A flat sheet cover closes the greased gear pocket in a robot's wrist. Something must seal the joint.

- The machined face is a slot shape 130 mm wide with end centres 100 mm apart, cut off flat 58 mm below the lower centre.
- The pocket is two 106 mm bores on the same centres, joined by a cast slot 100 mm wide.
- Eight M4 screws lie 59.5 mm from the centres: four round the upper one at 0, 60, 120 and 180°, four round the lower at 180, 240, 300 and 360°.
- Inside, a screw head turns at up to 3,000 rpm and stands 1 mm proud of the face. It needs at least 1 mm of air under the cover.
- The cover comes off for service. Yearly need: 200.

The joint has to do two things: hold grease, and lift the cover at least 2 mm off the face. A thin paper gasket or a bead of sealant would seal, but the screw head would rub. I use 3 mm NBR sheet, which resists grease. Squeezed by 20% it settles at 2.4 mm, and leaves 1.4 mm over the head.

The outline follows the face and the window is a plain slot as wide as the bores, so the band is 12 mm wide. Between the bores it stands 3 mm back from the pocket's edge, which does no harm. The band narrows to 5 mm at the flat lower edge. The screw holes are 4.5 mm and keep 4.2 mm of rubber on the grease side. The piece is cut by laser, which needs no die for 200 a year.

CAD program (CadQuery, mm):

```python
"""Cheek gasket."""

import math
import cadquery as cq


def circle(count, pcd, start=0.0, at=(0, 0)):
    """Points on a bolt circle."""
    turns = [math.radians(start + 360 * k / count) for k in range(count)]
    return tuple((at[0] + pcd / 2 * math.cos(t), at[1] + pcd / 2 * math.sin(t)) for t in turns)


CLEAR = {3: 3.4, 4: 4.5, 5: 5.5, 6: 6.6, 8: 9, 10: 11, 12: 13.5, 16: 17.5, 20: 22}
GASKET_T = 3
CHEEK_R = 65
CHEEK_POCKET_R = 53
CROSS_APART = 100
HEAD_FACE = -158
CHEEK_BOLT_SIZE = 4
CHEEK_BOLTS = circle(6, 119)[:4] + circle(6, 119, 180, (0, -CROSS_APART))[:4]


def slot(r, thick):
    """An upright slot around both cross centres."""
    return (
        cq.Workplane("XY", origin=(0, -CROSS_APART / 2, 0))
        .slot2D(CROSS_APART + 2 * r, 2 * r, 90)
        .extrude(thick)
    )


thick = GASKET_T

window = slot(CHEEK_POCKET_R, thick)
below_head = (
    cq.Workplane("XY", origin=(0, HEAD_FACE, 0))
    .box(4 * CHEEK_R, CHEEK_R, 3 * thick, centered=(True, False, True))
    .translate((0, -CHEEK_R, 0))
)
holes = (
    cq.Workplane("XY")
    .pushPoints(CHEEK_BOLTS)
    .circle(CLEAR[CHEEK_BOLT_SIZE] / 2)
    .extrude(thick)
)

result = slot(CHEEK_R, thick).cut(window).cut(below_head).cut(holes)
```
